We need a contact that joins an unstripped solid wire to a circuit board when a punch-down tool drives the wire in. Copper is 0.40 to 0.64 mm, and one contact must suit the whole range and carry 1.5 A.

Measure heights from the board's back. The contact sits in a plastic pocket 3.0 mm wide, 1.4 mm deep (1.0 mm at its narrow ends) and 10.6 mm high, open toward the board. The wire crosses the pocket's middle and stops on a floor at 8.0 mm, so the copper ends up near 8.5 mm. The contact must stay in the pocket by itself until it is soldered into a plated 1.3 mm hole in the 1.6 mm board.

Use is indoors at -10 to +60 °C. Each panel takes 384, which makes 7,680,000 a year.

At nearly eight million a year this must be one flat stamping with no bends. I choose 0.76 mm phosphor bronze for its spring and tin it for soldering.

It is a fork 2.9 mm wide at the base, tapering to 1.7 mm at 10.4 mm. A funnel 1.2 mm wide leads the wire into the slit, which grips from 9.4 down to 7.4 mm, either side of where the copper stops. The slit is sheared with no gap, so even 0.40 mm copper spreads the arms by its full size. Below it an eye 0.62 mm wide runs down to 1.7 mm, so that the arms are long enough to spring; it is no narrower than 0.8 of the thickness, which a punch can stand.

I estimate 11 to 19 N of grip, to be tested. The thickest wire sets the arms slightly, so thinner wire should not follow it.

Barbs bite 0.1 mm into each side of the pocket. The tail, 0.8 x 0.76 mm, passes the hole and stands 1 mm beyond the board.

CAD program (CadQuery, mm):

```python
"""IDC contact. A funnel leads the wire into the slit; the long eye under it lets the two arms spring."""

import cadquery as cq

BARB_LAND = 0.3
TAIL_L, LEAD_IN = 2.6, 0.45
BITE = 0.1
POCKET_W = 3
FORK_T, FORK_W, FORK_TIP_W, FORK_H, FORK_TAIL = 0.76, 2.9, 1.7, 10.4, 0.8
SLIT_W, SLIT_FROM, SLIT_TO, FUNNEL_W = 0.02, 7.4, 9.4, 1.2  # sheared; pinches copper of 0.4 to 0.64 with 11 to 19 N
EYE_W, EYE_Z = 0.62, 1.7
BARB_Z, BARB_L = 1, 0.8


def fork_flank():
    """One side of a fork from the tail's end up, with the barb that bites into the pocket."""
    barb = POCKET_W / 2 + BITE
    return [(FORK_TAIL / 3, -TAIL_L), (FORK_TAIL / 2, LEAD_IN - TAIL_L), (FORK_TAIL / 2, 0), (FORK_W / 2, 0),
            (FORK_W / 2, BARB_Z), (barb, BARB_Z), (barb, BARB_Z + BARB_LAND), (FORK_W / 2, BARB_Z + BARB_L),
            (FORK_W / 2, EYE_Z + EYE_W), (FORK_TIP_W / 2, FORK_H)]


half = [*fork_flank(), (FUNNEL_W / 2, FORK_H), (SLIT_W / 2, SLIT_TO), (SLIT_W / 2, SLIT_FROM - EYE_W)]
eye = (
    cq.Workplane("XY")
    .center(0, (EYE_Z + SLIT_FROM) / 2)
    .slot2D(SLIT_FROM - EYE_Z, EYE_W, 90)
    .extrude(FORK_T, both=True)
)
fork = (
    cq.Workplane("XY")
    .polyline([*half, *[(-x, y) for x, y in reversed(half)]])
    .close()
    .extrude(FORK_T / 2, both=True)
    .cut(eye)
)

result = fork
```
